A draw-out circuit breaker is cranked into its cubicle through a worm drive, which must hold it wherever the operator stops. The worm meets a bronze wheel of 30 teeth, module 2, cut for a single right-hand start, with 42 mm between the axes. Positions along the worm count from the wheel's axis. In front, a 12 mm bush ends at 38 mm, and a spur gear with a 12 mm bore and a 4 mm cross hole at 23.8 mm fills the space from 37.8 to 19.8 mm. Behind, a bracket holds two flanged 12 mm bushes, with outer faces at 25 and 39 mm. Racking takes 1,500 N on 40 mm cranks, so the thrust is 60 Nm / 30 mm = 2 kN, in either direction. It runs greased, by hand, and 2,000 are built a year.

Holding without a brake asks for a shallow thread. One start of module 2 on a 24 mm pitch diameter climbs at only 4.8°, so the wheel cannot drive the worm back unless friction falls below about 0.08. The thread is 26 mm long and covers the 22 mm over which the wheel's teeth reach its pitch line.

Worm and shaft are one piece of C45, turned and chased. The necks beside the thread are 17 mm, below its 19 mm root, so the tool runs out freely.

The bracket behind takes the thrust both ways. Rearward, the 17 mm neck bears on the first bush's flange. Forward, a washer and lock nut on an M8 end bear on the second, with 2,000 N / 36.6 mm² = 55 MPa in the thread. The nut tightens against a shoulder 0.1 mm beyond that flange, so it cannot clamp the bearing. The spur gear stops against the front neck and is pinned.

The part in CadQuery (millimetres):

```python
"""Worm."""

import math
import cadquery as cq

PLAY = 0.05
AXLE_D = 12
CRANK_T = 10
BUSH_FLANGE = 2
SHEET = 3
FRAME_Y = 84
PANEL_Y = FRAME_Y + SHEET
PANEL_BACK = PANEL_Y + SHEET
MODULE = 2
RACK_Z = 224
WHEEL_TEETH = 30
WORM_D = 24
WORM_L = 26
WORM_BACKLASH = 0.2
CROSS = (130, RACK_Z + (WORM_D + MODULE * WHEEL_TEETH) / 2)
GEAR_Y = PANEL_BACK + BUSH_FLANGE + 0.2
BRACKET_Y = 157
WORM_THREAD = (8, 13)
BRACKET_BACK = BRACKET_Y + CRANK_T
WORM_SHOULDER = BRACKET_BACK + BUSH_FLANGE + 0.1


def turned(steps, start=0, lead=0.4):
    """Revolves steps (diameter, length) about z from start, with a lead-in at both ends."""
    corners, z = [(0, start)], start
    for diameter, length in steps:
        corners += [(diameter / 2, z), (diameter / 2, z + length)]
        z += length
    corners.append((0, z))
    body = cq.Workplane("XZ").polyline(corners).close().revolve(360, (0, 0, 0), (0, 1, 0))
    return body.faces("<Z or >Z").edges().chamfer(lead)


def cross_holes(heights, diameter):
    """Holes for cross pins, through the z axis."""
    return cq.Workplane("YZ").pushPoints([(0, z) for z in heights]).circle(diameter / 2).extrude(60, both=True)


GEAR_PIN_Y = GEAR_Y + 14

lead, root, tip, slope = math.pi * MODULE, WORM_D / 2 - 1.25 * MODULE, WORM_D / 2 + MODULE, math.tan(math.radians(20))
gap = lambda r: lead / 4 + WORM_BACKLASH / 2 + (r - WORM_D / 2) * slope
shoulder, thrust = GEAR_Y + 18 - CROSS[0], BRACKET_Y - BUSH_FLANGE - 0.2 - CROSS[0]

path = cq.Wire.makeHelix(lead, lead, WORM_D / 2)
groove = (
    cq.Workplane("XZ")
    .polyline([(root, -gap(root)), (tip + 0.3, -gap(tip + 0.3)), (tip + 0.3, gap(tip + 0.3)), (root, gap(root))])
    .close()
    .sweep(path, isFrenet=True)
)

worm = turned(
    [
        (AXLE_D - PLAY, shoulder - PANEL_Y + CROSS[0]),
        (17, -shoulder - WORM_L / 2),
        (2 * tip, WORM_L),
        (17, thrust - WORM_L / 2),
        (AXLE_D - PLAY, WORM_SHOULDER - CROSS[0] - thrust),
        WORM_THREAD,
    ],
    start=PANEL_Y - CROSS[0],
)
for turn in range(-3, 3):
    worm = worm.cut(groove.translate((0, 0, turn * lead)))
worm = worm.cut(cross_holes([GEAR_PIN_Y - CROSS[0]], 4))

result = worm
```
